Each end of a drum lampshade needs its raw edge bound and its wire hoop covered. From the end of the wall as datum: the wall is 1 mm thick and 355 mm across outside, with a fabric face, and a hoop of 3 mm wire lies inside it, level with the end, on a centre circle 349.8 mm across. At the upper end three flat spokes are welded to the hoop's far side, 3 mm from the datum, and must stay free. The binding is seen from outside, warms up with the lamp and carries no load. There are two per shade, so 40,000 a year.

A woven polyester ribbon does this: it folds round a tight wire, takes glue, and stands the warmth. It is 0.5 mm thick, so the finished shade grows by only 1 mm, to 356 mm across.

The ribbon covers the outside for 10 mm, enough for a neat border and a good glue area. It then turns over the wall's end and follows the wire for 135 degrees from its top. There it stops just short of the spokes, so the same ribbon goes round without notches at either end of the shade. Added up, 10 mm outside, 3 across the edge and 4 round the wire need a strip about 17 mm wide.

It is glued to the fabric first, then rolled over the hoop by hand, and its ends lap.

The part in FreeCAD (millimetres):

```python
"""Edge tape. Glued to the outside of the wall, then rolled over its edge and round the ring.

Drawn for the upper end. z = 0 is the tape's outer face; the end of the wall, the brief's datum, lies at z = -0.5.
"""

import math

import FreeCAD as App
import Part
from FreeCAD import Vector

SHADE_D = 356
TAPE_W = 10
CLOTH_T = 0.5
LINER_T = 0.5
GLUE = 0.08
TAPE_WRAP = 135
WIRE_D = 3
CLOTH_R = SHADE_D / 2 - 2 * CLOTH_T  # inside radii
LINER_R = CLOTH_R - LINER_T
HOOP_R = LINER_R - GLUE - WIRE_D / 2

out = SHADE_D / 2


def round_wire(r, wrap):
    """Point at radius r from the wire's centre, wrap degrees on from its top."""
    a = math.radians(90 + wrap)
    return Vector(HOOP_R + r * math.cos(a), 0, -CLOTH_T - WIRE_D / 2 + r * math.sin(a))


r_in = WIRE_D / 2
r_out = r_in + CLOTH_T

top_in = Vector(HOOP_R, 0, 0)
top_out = Vector(out - CLOTH_T, 0, 0)
bend_mid = Vector(out - CLOTH_T + CLOTH_T * math.sqrt(0.5), 0, -CLOTH_T + CLOTH_T * math.sqrt(0.5))
bend_end = Vector(out, 0, -CLOTH_T)
under_in = Vector(HOOP_R, 0, -CLOTH_T)

outside = Part.makePolygon([
    bend_end,
    Vector(out, 0, -TAPE_W),
    Vector(out - CLOTH_T, 0, -TAPE_W),
    Vector(out - CLOTH_T, 0, -CLOTH_T),
    under_in,
])

profile = Part.Wire(
    [Part.makeLine(top_in, top_out), Part.Arc(top_out, bend_mid, bend_end).toShape()]
    + outside.Edges
    + [
        Part.Arc(under_in, round_wire(r_in, TAPE_WRAP / 2), round_wire(r_in, TAPE_WRAP)).toShape(),
        Part.makeLine(round_wire(r_in, TAPE_WRAP), round_wire(r_out, TAPE_WRAP)),
        Part.Arc(round_wire(r_out, TAPE_WRAP), round_wire(r_out, TAPE_WRAP / 2), top_in).toShape(),
    ]
)

result = Part.Face(profile).revolve(Vector(0, 0, 0), Vector(0, 0, 1), 360)
Part.show(result)
```
